This upright housing hangs on a liquid handler's arm. A belt-driven slide inside it moves the probe.

X points forward, Y away from the arm, Z up, from the middle of the lower end (mm).
- Arm clamp, 46 tall, against the face at Y -26. Its 45° hooks reach 2.7 into the front and rear faces, 72 apart, between 1.5 and 6.5 from that face. Height is set by hand and must be readable. The clamp's lower edge may stand from Z 0 to 159; there the 5.5 mm head of an M3 screw, landing on the clamp's top, must stop the loosened column from dropping further.
- The slide fills X -17 to 29, Y -14 to 1; it reaches Y -19 only from X 14 to 29, and Y 20 only from X -4 to 15. Its neck, 8 wide and 34 high, leaves the front at Y -3; its middle travels from Z 74 to 249 and must be stopped there.
- NEMA 23 motor on the Y 26 face at X -4, Z 50, with an 18 mm pulley. Idler, also 18 mm, at Z 303.5, adjustable by 2 each way.
- End caps: M4 at (-3, -19) and (26, 19).
- Home sensor, M5 x 0.5, in the rear at Y -6, Z 278.
- Motor cable, through a snap-in grommet for an 8 mm hole, in the Y 26 face at X -10, Z 11.
- Ethanol wiping; 300 a year.

The clamp's grooves and the end caps' screw channels run the full length, so an extrusion die can form them with the walls. I saw the 6063-T6 profile to 324 mm, which covers the idler's flanges at 312.5 mm, then mill and tap it.

Walls are 4 mm, giving the motor's M4 screws 5.7 turns of thread. The grooves are 3 mm deep and would leave only 1 mm of wall, so ribs inside bring it back to 3 mm.

The front slot is 10 x 209 mm. Less the 34 mm neck, that is the 175 mm stroke, and its ends are the stops. It leaves 57 mm of front wall below and 58 mm above.

The motor's 38.3 mm bore centres its pilot and lets the pulley in with it. The idler's slot is 8 mm long, so an M4 screw can shift 4 mm to tension the belt. Ticks every 10 mm on the clamp's face show the height.

The part in FreeCAD (millimetres):

```python
"""Z column."""

import FreeCAD as App
import Part
from FreeCAD import Vector
from math import cos, radians, sin, tan

X, Y, Z = Vector(1, 0, 0), Vector(0, 1, 0), Vector(0, 0, 1)
BOTH = (-1, 1)
CORE = {4: 3.3}
CLEAR = {4: 4.5}
HEADS = {"ISO4762": {3: (5.5, 3)}}
CLAMP_H = 46
DOVETAIL_LAND = 1.5
HEIGHT_RANGE = (-158, 1)
Z_STROKE = 175
SENSOR_D = 5
NEMA23 = (56.4, 47.14, 38.1)  # face, hole pitch, pilot
COLUMN_D, COLUMN_W, COLUMN_H, COLUMN_T, END_T = 72, 52, 324, 4, 5
SLOT_Y, SLOT_W, NECK_H = -3, 10, 34
SCALE_TOP, SCALE_TICKS, SCALE_X, TICK_PITCH, TICK = 209, 17, -11, 10, (6, 1, 0.2)
BELT_X = -4
DRIVE_Z = 50
IDLER_Z = 303.5
SLIDE_Z = 229
HOLDER_H = 40
THIN = 1.5
CAP_SCREW_DEPTH = 16 - (END_T + THIN) + 1.5
FOOT_SCREW_DEPTH = 12 - 2.5 + 1.5
STOP_SCREW_Z = (CLAMP_H + HEADS["ISO4762"][3][0]) / 2 - HEIGHT_RANGE[0] + 24


def hole(d, depth, start, into):
    return Part.makeCylinder(d / 2, depth, start, into)


def slot(centre, along, into, length, width, depth):
    end = along * ((length - width) / 2)
    tip = along * (length / 2)
    side = into.cross(along) * (width / 2)
    a, b = centre - end - side, centre + end - side
    c, d = centre + end + side, centre - end + side
    edges = [
        Part.LineSegment(a, b).toShape(),
        Part.Arc(b, centre + tip, c).toShape(),
        Part.LineSegment(c, d).toShape(),
        Part.Arc(d, centre - tip, a).toShape(),
    ]
    return Part.Face(Part.Wire(edges)).extrude(into * depth)


def prism(*points):
    corners = [Vector(px, py, 0) for px, py in points]
    return Part.Face(Part.makePolygon(corners + corners[:1])).extrude(Z * COLUMN_H)


def rounded_bar(dx, dy, r, px, py):
    """A bar as high as the column, centred on px, py."""
    bar = Part.makeBox(dx, dy, COLUMN_H, Vector(px - dx / 2, py - dy / 2, 0))
    return bar.makeFillet(r, [e for e in bar.Edges if abs(e.Length - COLUMN_H) < 1e-6])


def screw_port(d):
    """An extruded screw channel at the tap's core size, open over 60 degrees."""
    r, a = CORE[d] / 2, radians(30)
    start, end = Vector(r * cos(a), r * sin(a), 0), Vector(r * cos(a), -r * sin(a), 0)
    low, high = [Vector(1.2 * d, s * 1.2 * d * tan(a), 0) for s in BOTH]
    edges = [Part.Arc(start, Vector(-r, 0, 0), end).toShape()]
    edges += Part.makePolygon([end, low, high, start]).Edges
    return Part.Face(Part.Wire(edges)).extrude(Z * COLUMN_H)


x, y = COLUMN_D / 2, COLUMN_W / 2
column = rounded_bar(COLUMN_D, COLUMN_W, 1, 0, 0)
column = column.cut(Part.makeBox(COLUMN_D - 2 * COLUMN_T, COLUMN_W - 2 * COLUMN_T, COLUMN_H,
                                 Vector(COLUMN_T - x, COLUMN_T - y, 0)))
added = [rounded_bar(4, 8, 1, s * (COLUMN_D - 8) / 2, 6 - y) for s in BOTH]
cuts = []

# dovetail for the clamp
dovetail = prism((x, DOVETAIL_LAND - y), (x, 7 - y), (x - 3, 7 - y), (x - 3, DOVETAIL_LAND + 3 - y))
cuts += [dovetail, dovetail.mirror(Vector(0, 0, 0), X)]

# flutes
for flute in (prism((1, -y), (17, -y), (13, 1.5 - y), (2, 1.5 - y)),
              prism((-25, -y), (-15, -y), (-16, 0.8 - y), (-24, 0.8 - y))):
    cuts += [flute, flute.mirror(Vector(0, 0, 0), Y)]

# screw channels, tapped at both ends
for centre, toward in ((Vector(-3, -19, 0), 90), (Vector(26, 19, 0), 270)):
    def place(shape):
        return shape.rotated(Vector(0, 0, 0), Z, toward).translated(centre)

    added.append(place(Part.makeCylinder(4.2, COLUMN_H)))
    cuts.append(place(screw_port(4)))
    cuts.append(place(Part.makeCylinder(2, CAP_SCREW_DEPTH, Vector(0, 0, COLUMN_H - CAP_SCREW_DEPTH))))
    cuts.append(place(Part.makeCylinder(2, FOOT_SCREW_DEPTH)))

column = column.multiFuse(added).removeSplitter()

# the slot's ends stop the slide
cuts.append(slot(Vector(x, SLOT_Y, SLIDE_Z + HOLDER_H / 2 - Z_STROKE / 2), Z, Vector(-1, 0, 0),
                 Z_STROKE + NECK_H, SLOT_W, COLUMN_T))

# the idler slides to tension the belt
inward = Vector(0, -1, 0)
cuts.append(slot(Vector(BELT_X, y, IDLER_Z), Z, inward, 8, CLEAR[4], COLUMN_T))

# height scale
for k in range(SCALE_TICKS):
    cuts.append(slot(Vector(SCALE_X, -y, SCALE_TOP - TICK_PITCH * k), X, Y, *TICK))

# Z motor and its screws
cuts.append(hole(NEMA23[2] + 0.2, COLUMN_T, Vector(BELT_X, y, DRIVE_Z), inward))
for i in BOTH:
    for j in BOTH:
        cuts.append(hole(4, COLUMN_T, Vector(BELT_X + i * NEMA23[1] / 2, y, DRIVE_Z + j * NEMA23[1] / 2), inward))

# grommet and sensor
cuts.append(hole(8, COLUMN_T, Vector(-10, y, 11), inward))
cuts.append(hole(SENSOR_D, COLUMN_T, Vector(-x, -6, 278), X))

# stop screw
cuts.append(hole(3, COLUMN_T + 3, Vector(-3, -y, STOP_SCREW_Z), Y))  # its head lands on the clamp

result = column.cut(cuts).removeSplitter()
Part.show(result)
```
